Design the surface on which sheets lie while a pen writes on them with up to 3 N. Sheets slide across it from right to left, all day, and drop off its left edge into a tray.

Datum: the base's left and front outer faces, and the level of the supports. Sizes in mm.
- Supports reach from x = 0 to 266. The tray begins at x = -1.
- Front wall: inner face at y = 1.9, with open-topped slots for M4 screws at x = 75 and 205, 9.1 below the supports. The plate must lift straight out.
- A bracket behind that wall, x = 173 to 195, reaches up to 12.7 below the supports.
- Rear guide wall at y = 307.
- The feed head and a cover reach over the plate's rear edge; both come off before the plate does.
- Feed tyres, 16.4 across and 10 wide, at x = 25, 130.5 and 236, y = 295.7 to 305.7; their tops are 2.25 up and must stand just proud.
- Separator pad: x = 255 to 263, y = 293 to 306.3, top 1.9 up.
- Sensors look up at (211, 300) and (12, 296). They hang under the plate on M3 studs at (201, 300) and (12, 286).
- A locating hole for an M3 stud at (255, 13).
- Quantity: 150 a year.

Sliding paper and stray pen strokes would wear a painted surface, so the plate is bare 304 stainless, laser-cut, bent and passivated. Sheet of 1.9 brings its top level with the pad and leaves the tyres 0.35 proud, enough to grip.

The plate runs 11 past the base on the left, so that a sheet tips off beyond the wall. A front lip, 19 deep, holds two M4 clinch nuts behind the open slots: with the pen, the cover and the feed head off, loosen two screws and the plate lifts out. The sensors come up with it, so undo their nuts before their leads pull tight. The clinch nuts and the studs are of the hardened grade for stainless sheet; ordinary ones don't bite into 304. The lip is notched 26 wide over the bracket, which it would otherwise hit.

Each tyre gets a window 14 wide, open at the rear. The tyre is 11.3 wide where it passes the underside, so about 1.3 stays free on each side. The pad has 0.6 around it, and the left edge of its opening is slanted to lift the sheet off the pad. Sensor windows are 4.5 across.

CAD program (CadQuery, mm):

```python
"""Writing plate. X and Y are the brief's; Z is measured from the floor, with the supports at 192.1."""

import cadquery as cq

PANEL = 1.9
BEND = 2
PANEL_FOLD = BEND + PANEL
CLINCH_HOLE = 5.4
BODY_W = 266
TABLE_Z = 194
WALL_Z = TABLE_Z - PANEL
GUIDE_Y = 307
PLATE_SCREWS, PLATE_LEFT = [(x, 183) for x in (75, 205)], -11
PLATE_STUDS = [(18, 13), (255, 13)]
ROLLER_PITCH = 105.5
ENTRY_X = 236
ROLLER_X = [ENTRY_X - ROLLER_PITCH * k for k in (2, 1, 0)]
SEPARATOR_X = 260
PAD_X = (SEPARATOR_X - 5, SEPARATOR_X + 3)
PAD_Y = (293, GUIDE_Y - 0.7)
PAD_PLAY = 0.6
PAPER_SENSORS = [((211, 300), (1, 0)), ((12, 296), (0, 1))]  # each window, and the way to it from its stud
BAR_T = 12.7
TOP_BAR_Z = WALL_Z - BAR_T
TIE_X = (173, 195)
SENSOR_REACH = 10
SENSOR_WINDOW = 4.5

y0, rear = PANEL + PANEL_FOLD, GUIDE_Y - 0.2

plate = (
    cq.Workplane("XY", origin=(0, 0, WALL_Z))
    .polyline([(PLATE_LEFT, PANEL), (12, PANEL), (12, y0 + 1.5), (14, y0 + 1.5), (14, y0), (244, y0), (244, y0 + 1.5), (246, y0 + 1.5), (246, PANEL),
               (BODY_W, PANEL), (BODY_W, rear), (3, rear), (3, 296), (PLATE_LEFT, 296)])
    .close()
    .extrude(PANEL)
    .edges("|Z").edges("<X").edges("<Y").fillet(22)
    .edges("|Z").edges("<X").edges(">Y").fillet(3)
    .edges("|Z").edges(">X").edges("<Y").fillet(1)
)

# front flange, bent down from the plate
flange = (
    cq.Workplane("YZ", origin=(14, 0, 0))
    .moveTo(y0 + 5, TABLE_Z)
    .lineTo(y0, TABLE_Z)
    .tangentArcPoint((PANEL, TABLE_Z - PANEL_FOLD), relative=False)
    .lineTo(PANEL, 175)
    .lineTo(2 * PANEL, 175)
    .lineTo(2 * PANEL, WALL_Z - BEND)
    .tangentArcPoint((y0, WALL_Z), relative=False)
    .lineTo(y0 + 5, WALL_Z)
    .close()
    .extrude(244 - 14)
)
screw_holes = cq.Workplane("XZ").pushPoints(PLATE_SCREWS).circle(CLINCH_HOLE / 2).extrude(-y0)
bracket_notch = (  # clears the bracket behind the front wall
    cq.Workplane("XZ")
    .center(sum(TIE_X) / 2, TOP_BAR_Z - 5)
    .rect(TIE_X[1] - TIE_X[0] + 4, 12)
    .extrude(-y0)
    .edges("|Y").fillet(1)
)
flange = flange.cut(screw_holes).cut(bracket_notch)

roller_slots = (
    cq.Workplane("XY", origin=(0, 0, WALL_Z))
    .pushPoints([(x, rear) for x in ROLLER_X])
    .rect(14, 30)
    .extrude(PANEL)
    .edges("|Z").fillet(2)
)
left, right, front = PAD_X[0] - PAD_PLAY, PAD_X[1] + PAD_PLAY, PAD_Y[0] - PAD_PLAY
pad_opening = (
    cq.Workplane("XY", origin=(0, 0, WALL_Z))
    .polyline([(left, front), (right, front), (right, rear), (left - 5, rear)])  # the slanted edge lifts the sheet off the pad
    .close()
    .extrude(PANEL)
)
sensor_windows = (
    cq.Workplane("XY", origin=(0, 0, WALL_Z))
    .pushPoints([place for place, _ in PAPER_SENSORS])
    .circle(SENSOR_WINDOW / 2)
    .extrude(PANEL)
)
stud_holes = (
    cq.Workplane("XY", origin=(0, 0, WALL_Z))
    .pushPoints(PLATE_STUDS + [(x - u * SENSOR_REACH, y - v * SENSOR_REACH) for (x, y), (u, v) in PAPER_SENSORS])
    .circle(3 / 2)
    .extrude(PANEL)
)

result = plate.union(flange).cut(roller_slots).cut(pad_opening).cut(sensor_windows).cut(stud_holes)
```
